Between the knuckles of a door hinge sit small thrust bearings. This part houses one, holds it on the turning leaf even with the pin drawn, and is the turning leaf's bush on the pin.

Heights are from the turning knuckle's end face.
- Knuckle: 12 mm across, 8 H7 bore, 14.4 mm long; an identical unit enters its other end.
- Fixed knuckle's face: at 5.7 mm. Only the bearing may touch it, and it must reach 5.6 mm.
- Bearing: two races and loose 2 mm balls, 4.4 mm high together. Races are 10.8 mm across; the outer one has a 9.6 mm boss, 0.7 mm high, that must turn freely and stay captive.
- Pin: 5.9 mm, greased.
- Loads: 600 N along the pin, 150 N across it over four units.
- Visible, flush with the knuckles, in solid yellow-gold metal.
- 120,000 a year.

The bearing is 4.4 mm high and must reach 5.6 mm, so 1.2 mm is left for a floor. I use all of it, because the press pushes on the rim and its force crosses the floor to the sleeve.

The ring is 12 mm across with an 11 mm cup, which leaves a 0.5 mm wall. It ends at 5.45 mm, so the boss stands 0.15 mm proud and the ring never rubs. A 0.35 mm lip, rolled in to 10 mm once the unit is filled, catches the race but clears its boss.

The sleeve is 6 mm long, so two fit in one knuckle. At 8.019 to 8.034 mm it is tight in any H7 bore. A 20 degree lead starts it, and a neck at its root lets the shoulder seat. Its 6 mm bore runs on the pin.

I turn it from brass C260 rod, with sleeve, bore and ring in one chucking to keep them concentric. This brass has no lead and takes the rolling.

The model, in FreeCAD:

```python
"""Casing. A turned cup that stands on z = 0, its sleeve below, and its lip rolled in over the outer race."""

from math import radians, tan
import FreeCAD as App
import Part
from FreeCAD import Vector

BARREL_D = 12
BORE_D = 6              # for the pin
SEAT_D = 8              # through the door leaf's knuckles, for the casings' sleeves
CASING_L = 5.45         # shorter than the unit, so that it clears the frame leaf
CASING_EDGE = 0.1       # edge break
CUP_D, FLOOR_T = 11, 1.2            # the floor takes the press's force from the rim to the sleeve
MOUTH_D, LIP_T = 10, 0.35           # the lip keeps the outer race in and lets it turn
SLEEVE_D, SLEEVE_L = SEAT_D + 0.03, 6           # press fit; the pin runs in its bore
LEAD_L, LEAD_ANGLE = 0.6, 20        # leads the sleeve into its seat
NECK_D, NECK_L = 7.7, 1             # relief at the sleeve's root
R = BARREL_D / 2
LEAD_R = LEAD_L * tan(radians(LEAD_ANGLE))

section = [
    (BORE_D / 2, -SLEEVE_L), (SLEEVE_D / 2 - LEAD_R, -SLEEVE_L), (SLEEVE_D / 2, LEAD_L - SLEEVE_L),
    (SLEEVE_D / 2, -NECK_L), (NECK_D / 2, -NECK_L), (NECK_D / 2, 0),
    (R - CASING_EDGE, 0), (R, CASING_EDGE), (R, CASING_L - CASING_EDGE), (R - CASING_EDGE, CASING_L),
    (MOUTH_D / 2, CASING_L), (MOUTH_D / 2, CASING_L - LIP_T), (CUP_D / 2, CASING_L - LIP_T),
    (CUP_D / 2, FLOOR_T), (BORE_D / 2, FLOOR_T),
]

profile = Part.makePolygon([Vector(x, 0, z) for x, z in section + section[:1]])
result = Part.Face(profile).revolve(Vector(0, 0, 0), Vector(0, 0, 1), 360)
Part.show(result)
```
